In a small clockwork motor, something must keep the mainspring's coils out of the wheels. It is clamped between the rims of the two housing halves, 20 × 28.8 mm outside with 3 mm corners. Places are (mm ahead of the middle, mm above the floor); the rims start at 8.3.

- Below it: coils 12.5 mm across, 0.15 mm away, and the spring's 6 mm core, which should not rise through.
- Above it, also 0.15 mm away: the wheels' collars, 2.5 mm across on the turning shaft and 2 mm on the pin (−6.13, 16.8), and a flat steel pallet on the pin (−5.21, 12.5). The holes must be too small for the collars to enter.
- Passing through and turning: a ratchet 5.2 mm across its teeth (0.57, 24.95), and a 1.5 mm shaft (0, 16.8).
- Passing through and fixed: a 1.5 mm pin (0, 33.7), 1 mm pins (−6.13, 16.8) and (−5.21, 12.5), and 1.5 mm pegs (±8.1, 33.9), (8.1, 11.5) and (−8.1, 21.8).
- It is fitted over the ratchet after the spring is hooked.
- Its thickness adds to the motor's width, and the legs run right outside.
- Oiled, indoors; 50,000 a year.

Thinness and stiffness decide the material. A 0.3 mm steel plate spans the spring's pocket; acetal of equal stiffness would be about 1.3 mm thick and would widen the motor by 1 mm. So it is stamped from DC01 sheet, quite flat. All nine holes are pierced in one stroke, which keeps them in line with each other.

The outline stays at least 0.2 mm inside the housing's edge all round, so the plate never stands out of the joint.

The ratchet's hole is 5.7 mm. That leaves 0.25 mm round the teeth, yet the 6 mm core cannot come up through it. The turning shaft gets 2 mm, and so does the fixed 1.5 mm pin. Holes of 1.4 mm for the small pins and 1.7 mm for the pegs let the housing halves locate each other without the plate interfering.

The part in CadQuery (millimetres):

```python
"""Spring divider. The plate that shuts the spring in its pocket, away from the wheels. It goes on over the ratchet, once the spring is hooked."""

import math
import cadquery as cq


def polar(radius, angle, centre=(0, 0)):
    return centre[0] + radius * math.cos(math.radians(angle)), centre[1] + radius * math.sin(math.radians(angle))


TIN = 0.25
UNDERSIDE = 8
MAIN_MODULE = 0.4
ESCAPE_MODULE = 0.3
SPREAD = 0.43
WHEEL_TEETH, PINION_TEETH = 32, 8  # both stages
CRANK_AT = (0, 16.8)
GUIDE_AT = (0, 33.7)
TO_ARBOR, TO_ESCAPE = 86, 180  # directions from the crank
PALLET_LEAN, PALLET_SPAN = 12, 4.4  # the pallet lies under the escape wheel, a little ahead
CENTRES = (WHEEL_TEETH + PINION_TEETH) / 2 + SPREAD
ARBOR_AT = polar(MAIN_MODULE * CENTRES, TO_ARBOR, CRANK_AT)
ESCAPE_AT = polar(ESCAPE_MODULE * CENTRES, TO_ESCAPE, CRANK_AT)
PALLET_AT = polar(PALLET_SPAN, 270 + PALLET_LEAN, ESCAPE_AT)
SHAFT_D = 1.5
PIN_D = 1
SLIP = 0.05
PUNCHED_PLAY = 0.2
CASE_FRONT = 10
CASE_TOP = 37.1
CASE_R = 3
CASE_BOTTOM = UNDERSIDE + TIN + SLIP
PEG_D, PEGS = 1.5, [(-8.1, 33.9), (8.1, 33.9), (8.1, 11.5), (-8.1, 21.8)]
DIVIDER_T, DIVIDER_INSET = 0.3, 0.2
DIVIDER_MARGIN = 0.5  # on the diameter, for the ratchet, the turning shaft and the fixed 1.5 mm pin
RATCHET_TIP = 2.6

divider = (
    cq.Workplane("XY", origin=(0, (CASE_TOP + CASE_BOTTOM) / 2, 0))
    .box(2 * (CASE_FRONT - DIVIDER_INSET), CASE_TOP - CASE_BOTTOM - 2 * DIVIDER_INSET, DIVIDER_T, centered=(True, True, False))
    .edges("|Z").fillet(CASE_R - DIVIDER_INSET)
    .faces(">Z").workplane(origin=(0, 0, 0))
    .pushPoints([ARBOR_AT]).hole(2 * RATCHET_TIP + DIVIDER_MARGIN)
    .pushPoints([CRANK_AT, GUIDE_AT]).hole(SHAFT_D + DIVIDER_MARGIN)
    .pushPoints([ESCAPE_AT, PALLET_AT]).hole(PIN_D + 2 * PUNCHED_PLAY)
    .pushPoints(PEGS).hole(PEG_D + PUNCHED_PLAY)
)

result = divider
```
